- Job: outer sleeve of a toy robot's forearm. It also has to stop the elbow from coming apart. Datum: centre of the elbow ball, z toward the hand, in mm.
- Elbow socket (ABS) inside it: a base 12 across with a flat 5.4 from the axis, from z = 7.3 to 9.3, and two spring jaws whose tips, from z = −2.9 to −1.1, have an outer radius of 4.25. A 70 N pull on the hand pushes each jaw outward with about 42 N; they must not open.
- Assembly: the sleeve waits up the arm while the jaws spring 0.75 each over the ball, then comes down to its place for good.
- Upper arm: 6.4 ball and 6.6 ring, which pass through the sleeve; between them a neck, 3.6 widening to 4.0 at the ring, which bends up to 70° to one side.
- Hand: its round base, 12 across, turns inside the end from z = 9.6 to 11.
- Quantity: 400,000 a year.

One piece resists the jaws better than two halves with a seam, so the forearm is a single ABS sleeve. It is moulded along its axis and parted at its widest line, and solvent cement joins it to the ABS socket.

At the elbow end a throat of 4.25 mm radius fits the jaws without play, with about 1.6 mm of wall beside them and 1.2 mm at their tips. Further in, the bore opens to a radius of 5.6 mm. The jaws need 4.25 + 0.75 = 5.0 mm to spring, so they can snap over the ball while the sleeve is up the arm.

The mouth is 6.8 mm, enough for the 6.6 mm ring. It is cut on a slant, with a 4.9 mm notch on the short side where the arm's neck, at most 4.0 mm thick, bends in; the other side stays long and covers the joint.

At the wrist the bore is 12.2 mm for the hand's base, which leaves a 0.9 mm wall. A flat inside matches the socket's and sets its angle.

The part in CadQuery (millimetres):

```python
"""Forearm."""

import math
import cadquery as cq

SIDES = 1, -1  # the notch's two flanks, along y
FRONT, BACK = -1, 1  # along y
DRAFT = 1
PLAY = 0.1  # a side, on seats
CUFF = 11  # elbow ball to wrist
JAW_R = 4.25
JAW_TIP = -2.9
JAW_LOCK = -1.1
SOCKET_Z = 7.3
SOCKET_FLAT = 5.4
FOREARM_ROOM = 5.6  # short of home, the jaws have this radius to spring in
NOTCH_W, NOTCH_ANGLE = 4.9, 68  # the round-ended notch in which the arm's neck bends
FOREARM = ((4.1, -6), (5.9, -2), (7.35, 3), (7.3, 7), (7, CUFF))  # radius, z from the elbow ball
FOREARM_MOUTH, FOREARM_SLANT, FOREARM_TIP_R = 6.8, ((1.2, -6), (7.5, 0.6)), 2.5
BAND_PROUD, BAND_L, BAND_END, BAND_RIVET = 0.25, 4.8, 1.6, (0.2, -0.2)  # plate round the back of the elbow; x, z of its rivets
PANEL, PANEL_RIBS = (6, 7, 0.7), 3  # width, length, proud
HAND_D = 12
HAND_IN = 1.4
PEG_FLOAT = 0.3


def tan(angle):
    return math.tan(math.radians(angle))


def sin(angle):
    return math.sin(math.radians(angle))


def cos(angle):
    return math.cos(math.radians(angle))


def turned(profile):
    """A body of revolution about z from a closed line of (radius, z)."""
    return cq.Workplane("XZ").polyline(profile).close().revolve(360, (0, 0, 0), (0, 1, 0))


FOREARM_PARTING = FOREARM[2][1]
SOCKET_END = CUFF - HAND_IN - PEG_FLOAT


def barrel(grow):
    line = [(r + grow, z) for r, z in FOREARM]
    section = (
        cq.Sketch()
        .arc(*line[:3])
        .arc(*line[2:])
        .segment(line[-1], (0, CUFF))
        .segment((0, CUFF), (0, line[0][1]))
        .segment((0, line[0][1]), line[0])
        .assemble()
        .vertices("(<Y or >Y) exc <X")
        .fillet(0.5)
    )
    return cq.Workplane("XZ").placeSketch(section).revolve(360, (0, 0, 0), (0, 1, 0))


def rivet(side):
    """A domed head, square to the band's surface."""
    x, z = BAND_RIVET
    arc = cq.Edge.makeThreePointArc(*[cq.Vector(r + BAND_PROUD, h, 0) for r, h in FOREARM[:3]])
    centre, radius = arc.arcCenter(), arc.radius()
    out = math.sqrt(radius**2 - (z - centre.y) ** 2)
    r = centre.x + out
    y = side * math.sqrt(r**2 - x**2)
    foot = cq.Vector(x, y, z)
    normal = cq.Vector(out * x / r, out * y / r, z - centre.y).normalized()
    return cq.Solid.makeSphere(1.6, foot - normal * 1.3, normal, 20, 90, 360)


def elbow_notch():
    r, long = NOTCH_W / 2, 14
    flanks = [(side * r * cos(DRAFT), r * sin(DRAFT)) for side in SIDES]
    mouth = [(x + side * long * tan(DRAFT), y - long) for (x, y), side in zip(flanks, SIDES)]
    notch = (
        cq.Workplane(cq.Plane((0, 0, 0), (0, 1, 0), (sin(NOTCH_ANGLE), 0, -cos(NOTCH_ANGLE))))
        .moveTo(*flanks[0])
        .threePointArc((0, r), flanks[1])
        .lineTo(*mouth[1])
        .lineTo(*mouth[0])
        .close()
        .extrude(long)
    )
    return notch.intersect(cq.Workplane("YZ", origin=(1, 0, 0)).rect(60, 60).extrude(60))


def forearm_mouth():
    """Cored from the elbow end; the ball and the ring of the upper arm pass it freely."""
    mouth = turned(((0, -8), (FOREARM_MOUTH / 2 + 0.05, -8), (FOREARM_MOUTH / 2, JAW_TIP), (0, JAW_TIP)))
    return mouth.union(elbow_notch())


def forearm_bore():
    """The throat that locks the jaws, the room in which they spring, the socket's seat and the cuff, all cored from the wrist end."""
    throat, cuff, floor = JAW_R, HAND_D / 2 + PLAY, JAW_TIP - PLAY
    bore = turned(((0, floor), (throat, floor), (throat + 0.02, JAW_LOCK), (FOREARM_ROOM - 0.4, JAW_LOCK + 0.9), (FOREARM_ROOM - 0.05, 2), (FOREARM_ROOM, SOCKET_Z),
                   (cuff - 0.06, SOCKET_Z), (cuff, CUFF + 1), (0, CUFF + 1)))
    flat = (
        cq.Workplane("XY")
        .box(2, HAND_D, SOCKET_END, centered=(False, True, False))
        .translate((-SOCKET_FLAT - PLAY - 2, 0, 0))
    )
    return bore.cut(flat)


(x0, z0), (x1, z1) = FOREARM_SLANT
wide, long, proud = PANEL

band = (
    cq.Workplane("XY")
    .box(12, 20, BAND_L, centered=(False, True, False))
    .translate((BAND_END - 12, 0, FOREARM_PARTING - BAND_L))
    .intersect(barrel(BAND_PROUD).translate((-BAND_PROUD, 0, 0)))
)
sleeve = barrel(0).union(band)
for side in (FRONT, BACK):
    sleeve = sleeve.union(cq.Workplane(obj=rivet(side)))
for count, grow in ((1, proud - 0.25), (PANEL_RIBS, proud)):
    panel = (
        cq.Workplane("XY", origin=(6, 0, FOREARM_PARTING))
        .rarray(1, wide / count, 1, count)
        .rect(6, wide / count - 0.4 * (count > 1))
        .extrude(long - 0.3 * (count > 1), taper=DRAFT)
    )
    sleeve = sleeve.union(panel.intersect(barrel(grow)))

corners = [(-9, z0 + 3.4), (-x0, z0 + 0.01), (x0, z0 + 0.01), (x1, z1), (x1 + 2, z1 + 2), (x1 + 2, CUFF + 1), (-9, CUFF + 1)]
outline = cq.Sketch().polygon(corners + corners[:1]).vertices("<Y").fillet(FOREARM_TIP_R)
sleeve = (
    sleeve.intersect(cq.Workplane("XZ").placeSketch(outline).extrude(10, both=True))
    .cut(forearm_mouth())
    .cut(forearm_bore())
)

result = sleeve
```
